A robot vacuum cleaner of 2.6 kg runs into chair legs and skirting boards at 0.3 m/s, and this strip is what touches them, so it must neither scratch nor mark. It is glued to the upright, cylindrical band of a plastic bumper, 162.5 mm in radius. Measured from the floor, the band is free from 21.3 to 29 mm; above that the wall leans inward. The bumper covers the front half of the robot and ends 2.8 mm ahead of the centre line across it. The strip must also hide a moulding scar 6 mm across, at the very front and 25 mm up. It may stand out by 3 mm at most. It works indoors, among dust and household cleaners, and 100,000 are needed a year.

The strip has to be soft, non-marking and long: about 505 mm round the front. EPDM stands cleaners and ageing. It is a light grey grade filled with silica, because the usual carbon black would rub off on skirting boards. I compression mould it in its final curve, so that it lies on the bumper without springing off, and the glue needn't hold it bent. Glue grips bare EPDM poorly, so the strip's back is primed first.

It runs from 21.5 to 29 mm above the floor. That fills the upright band, stays 0.2 mm clear of its lower edge and covers the scar. It stands 1.5 mm proud, half of what is allowed, so it meets a flat wall before the bumper does. At 0.3 m/s the robot carries ½ × 2.6 × 0.3² = 0.12 J; the pad only softens the touch and doesn't stop the robot.

Both outer edges are rounded by 0.5 mm, so that they don't catch on fabric. The mould parts at mid-height, which frees both roundings. The arc covers 177°, and each end stops about 1.5 mm short of the bumper's end, so no loose tip overhangs.

The part in CadQuery (millimetres):

```python
"""Bumper pad."""

import cadquery as cq

RADIUS = 162.5
PAD_Z, PAD_TOP, PAD_T = 21.5, 29.0, 1.5

result = (
    cq.Workplane("XZ")
    .moveTo(RADIUS, PAD_Z)
    .lineTo(RADIUS + PAD_T - 0.5, PAD_Z)
    .tangentArcPoint((0.5, 0.5))
    .lineTo(RADIUS + PAD_T, PAD_TOP - 0.5)
    .tangentArcPoint((-0.5, 0.5))
    .lineTo(RADIUS, PAD_TOP)
    .close()
    .revolve(177, (0, 0, 0), (0, 1, 0))
    .rotate((0, 0, 0), (0, 0, 1), 1.5)
)
```
